Belt wheels on a robot turn on short fixed axles that stand out from aluminium walls. One axle design serves every wheel, six in each robot, so 900 a year.

Measured from the wall's face:

- The wall has an M14 thread, 18 mm deep.
- Two 6202 bearings (bore 15, inner ring 21.4 mm outside) fill 5 to 35 mm, with a spacer ring between them. Their inner rings stand still and must be held endwise; only these rings may be touched.
- The wheel's near face is 3 mm from the wall, and its bore there is 35 mm.
- A cover lies 44 mm from the wall.
- Belt load: up to 4.5 kN sideways, centred 20 mm from the wall.
- The axle goes in before its wheel, and the wheel must come off for new bearings.

The danger lies at the wall, where 4.5 kN × 20 mm makes 90 N m. A bare M14 stud would carry that in bending, so the axle has a collar that is pulled hard against the wall. About 21 kN of clamping keeps the collar from lifting. In the 11.2 mm relief behind the thread that is 213 MPa, too near the yield of mild steel, hence 42CrMo4.

Turning from 27 mm hexagon bar leaves the collar as its own spanner flats. At 31.2 mm across corners it turns freely in the wheel's 35 mm bore. The collar's last millimetre is stepped down to 19 mm, so it touches only the inner ring.

The journal is 14.99 mm, an easy slide for rings that don't turn. Its bending stress at the collar is 4,500 × 15 / 331 = 204 MPa. A circlip groove at 35 mm holds the bearings and lets the wheel come off. The axle ends at 39 mm, inside the cover.

CAD program (CadQuery, mm):

```python
"""Wheel axle."""

import math
import cadquery as cq

BEARING_BORE = 15
BEARING_SPAN = 30
JOURNAL_PLAY = 0.01  # the standing inner rings slide on (g6)
AXLE_COLLAR, AXLE_AF, AXLE_THREAD, AXLE_STUD = 5, 27, 14, 18
AXLE_LAND = (19, 1)  # touches the inner ring only
CLIP_GROOVE = 14.3
CLIP_T = 1
METRIC_PITCH = {3: 0.5, 4: 0.7, 5: 0.8, 6: 1, 8: 1.25, 10: 1.5, 12: 1.75, 14: 2, 16: 2, 20: 2.5}
LEAD_IN = 0.5


def turned(profile):
    """The solid that a profile of (diameter, z) sweeps about z."""
    return (
        cq.Workplane("XZ")
        .polyline([(d / 2, z) for d, z in profile])
        .close()
        .revolve(360, (0, 0, 0), (0, 1, 0))
    )


def stud_profile(d, length):
    """A threaded stud below z = 0 with its chamfer and relief, as (diameter, z) from the tip up."""
    pitch = METRIC_PITCH[d]
    core = round(d - 1.4 * pitch, 1)
    return [(core, -length), (d, (d - core) / 2 - length), (d, -math.ceil(1.6 * pitch)), (core, -math.ceil(1.6 * pitch)), (core, 0)]


def journal_profile(d, start, groove_at, groove_d):
    """A journal with a circlip groove and a lead-in, as (diameter, z) from its shoulder to its end."""
    slot, end = groove_at + CLIP_T + 0.1, groove_at + 4
    return [(d, start), (d, groove_at), (groove_d, groove_at), (groove_d, slot), (d, slot), (d, end - LEAD_IN), (d - 2 * LEAD_IN, end)]


AXLE_JOURNAL = journal_profile(BEARING_BORE - JOURNAL_PLAY, AXLE_COLLAR, AXLE_COLLAR + BEARING_SPAN, CLIP_GROOVE)

shaft = turned([
    (0, -AXLE_STUD),
    *stud_profile(AXLE_THREAD, AXLE_STUD),
    (AXLE_LAND[0], 0),
    (AXLE_LAND[0], AXLE_COLLAR),
    *AXLE_JOURNAL,
    (0, AXLE_JOURNAL[-1][1]),
])

result = (
    cq.Workplane("XY")
    .polygon(6, AXLE_AF / math.cos(math.pi / 6))
    .extrude(AXLE_COLLAR - AXLE_LAND[1])
    .union(shaft)
)
```
